This part closes the top of the robot's chassis and holds up the waitress figure. Positions are from the figure's centre line, with x to the side and y to the rear.

It rests on four pillars with M6 threads at x ±122, y −85 and 115. On it stands the mast's foot, 120 mm square, held by four M6 screws with nuts at ±46, ±46. Somebody leaning on the tray brings a forward moment of 93 N m through that foot. Three units also sit on top, each with two M4 screws driven from above: a converter at x 100, y −28 and 58; a router at x −100, y −21 and 51; and a breaker rail at x 0, y 77 and 119. Nine leads, 52 mm wide side by side, rise through at x 0, y −80. The skirt's inside is about 200 mm away front and rear. 300 needed each year.

All the interfaces lie in one plane, so a flat plate will do: laser-cut aluminium, 6.35 mm thick, with the M4 holes drilled and tapped. That thickness gives M4 about nine turns of thread, so the three units need no nuts underneath.

For strength I turn the 93 N m into a couple over the pillars, which are 200 mm apart: 465 N on each pair. From the rear pillars to the mast's screws is 69 mm, which makes 32 N m. The mast's foot grips only 120 mm of the plate's width, and two screw holes take 13 mm of that, so I count no more than 107 mm: it then bends with about 45 MPa, and 6061-T6 aluminium yields at some 240 MPa.

The outline runs 16 mm outside the pillars, with corners of the same radius, and so measures 276 × 232 mm. It holds all the screws and stays well inside the skirt. The leads pass through a slot of 70 × 24 mm with round ends. It lies 8 mm ahead of the mast's foot and leaves 9 mm of plate in front. On bare cut metal the leads would chafe as the robot drives, so before they go in the slot is deburred and lined with plastic edge strip for 6.35 mm sheet, about 167 mm of it. I choose the slotted kind, which bends round the ends' 12 mm radius, with lips that reach no more than 7 mm over the plate and so clear the mast's foot. The strip is 2 mm thick and leaves 66 × 20 mm free, enough for the leads' 52 mm. Pillar and mast holes are 6.6 mm.

CAD program (CadQuery, mm):

```python
"""Top plate."""

import cadquery as cq

HANDS = (1, -1)  # left, right
CLEAR = {3: 3.4, 4: 4.5, 5: 5.5, 6: 6.6}  # clearance holes


def mirrored(*points):
    """Each point on the left, then on the right."""
    return [(hand * x, *rest) for x, *rest in points for hand in HANDS]


def corners(x, y, centre=(0, 0)):
    return [(centre[0] + hand * x, centre[1] + way * y) for hand in HANDS for way in (-1, 1)]


PLATE_T = 6.35
PILLARS = corners(122, 100, (0, 15))
TOP_MARGIN = 16
LOOM_HOLE, LOOM_AT = (70, 24), (0, -80)  # the leads to the upper body rise through the top plate here; deburred, and lined with edge strip 2 thick
CONVERTER, CONVERTER_AT = (74, 56, 22), (100, 15)
ROUTER, ROUTER_AT = (60, 56, 24), (-100, 15)
EAR_TAB = 12
DIN_Y = 98
DIN_SCREW_Y = 21
MAST_SCREWS = corners(46, 46)


def tab_holes(size, at=(0, 0), turned=False):
    """The screw holes in the end tabs of a boxed unit: four, or two on a small one."""
    holes = corners(size[0] / 2 + EAR_TAB / 2, size[1] / 2 - 14) if size[0] > 100 else mirrored((size[0] / 2 + EAR_TAB / 2, 0))
    return [(at[0] + y, at[1] + x) if turned else (at[0] + x, at[1] + y) for x, y in holes]


TOP_UNIT_SCREWS = tab_holes(CONVERTER, CONVERTER_AT, True) + tab_holes(ROUTER, ROUTER_AT, True)
DIN_SCREWS = [(0, DIN_Y + way * DIN_SCREW_Y) for way in (-1, 1)]

(x, front), (_, rear) = PILLARS[:2]
plate = (
    cq.Workplane("XY", origin=(0, (front + rear) / 2, 0))
    .box(2 * (x + TOP_MARGIN), rear - front + 2 * TOP_MARGIN, PLATE_T, centered=(True, True, False))
    .edges("|Z")
    .fillet(TOP_MARGIN)
    .faces(">Z")
    .workplane(origin=(0, 0, 0))
    .pushPoints([LOOM_AT])
    .slot2D(*LOOM_HOLE)
    .cutThruAll()
    .pushPoints(PILLARS + MAST_SCREWS)
    .hole(CLEAR[6])
    .pushPoints(TOP_UNIT_SCREWS + DIN_SCREWS)
    .hole(4)
)

result = plate
```
